- Joins a crane lifter's bolted head to the flank of its 100 mm square beam; one on each flank, 120 a year.
- Datum: the beam's top edge at mid-length; x along the beam.
- The head's flat base lies level on the beam's top and reaches 60 mm out from the flank. M10 bolts hold it at x = ±140 and ±190, 32 mm out.
- The two parts together take 11.6 kN upward. Twice that may leave no set.
- Sliding sleeves must come to rest against its ends, at x = ±230.
- Two 6 mm props are welded under it, from x = ±30.5 outward.
- On one flank a 32 mm round boss has its centre at x = -195, 65 mm below the top edge.

The part needs a ledge for the bolts and a leg to weld to the beam, which is what a rolled angle gives. S355 angle, 60 x 40 x 6 mm, is sawn to 460 mm, so that its ends are the sleeves' stops. Four 11 mm holes are drilled in a jig.

The 60 mm leg lies flat under the head's base and ends flush with it. The 40 mm leg runs down the flank. The boss begins 49 mm below the top, so 9 mm stays free for the weld; an equal 60 mm angle would run into it.

Each pair of bolts pulls with 2.9 kN, 26 mm out from the upright leg. Spread over about 100 mm of ledge, that gives 2900 x 26 / 600 = 126 MPa. At twice the load it is still below yield.

The part in CadQuery (millimetres):

```python
"""Deck angle, drawn upside down: the origin is the beam's top edge at mid-length, y runs out from the flank and z runs down."""

import cadquery as cq

BEAM = 100
INNER_ARM_X, SLEEVE_LENGTH = 430, 260
SLEEVE_TAIL = 60
SLEEVE_NOSE = SLEEVE_LENGTH - SLEEVE_TAIL
DECK_LENGTH = 2 * (INNER_ARM_X - SLEEVE_NOSE)
DECK_WIDTH = 220
ANGLE_WIDTH, ANGLE_HEIGHT, ANGLE_T = (DECK_WIDTH - BEAM) / 2, 40, 6
DECK_BOLT_X, DECK_BOLT_Y = (-190, -140, 140, 190), 82
ANGLE_HOLES = [(x, DECK_BOLT_Y - BEAM / 2) for x in DECK_BOLT_X]

section = [(0, 0), (ANGLE_WIDTH, 0), (ANGLE_WIDTH, ANGLE_T), (ANGLE_T, ANGLE_T), (ANGLE_T, ANGLE_HEIGHT), (0, ANGLE_HEIGHT)]
angle = cq.Workplane("YZ").polyline(section).close().extrude(DECK_LENGTH / 2, both=True)
holes = cq.Workplane("XY").pushPoints(ANGLE_HOLES).circle(11 / 2).extrude(ANGLE_T)

result = angle.cut(holes)
```
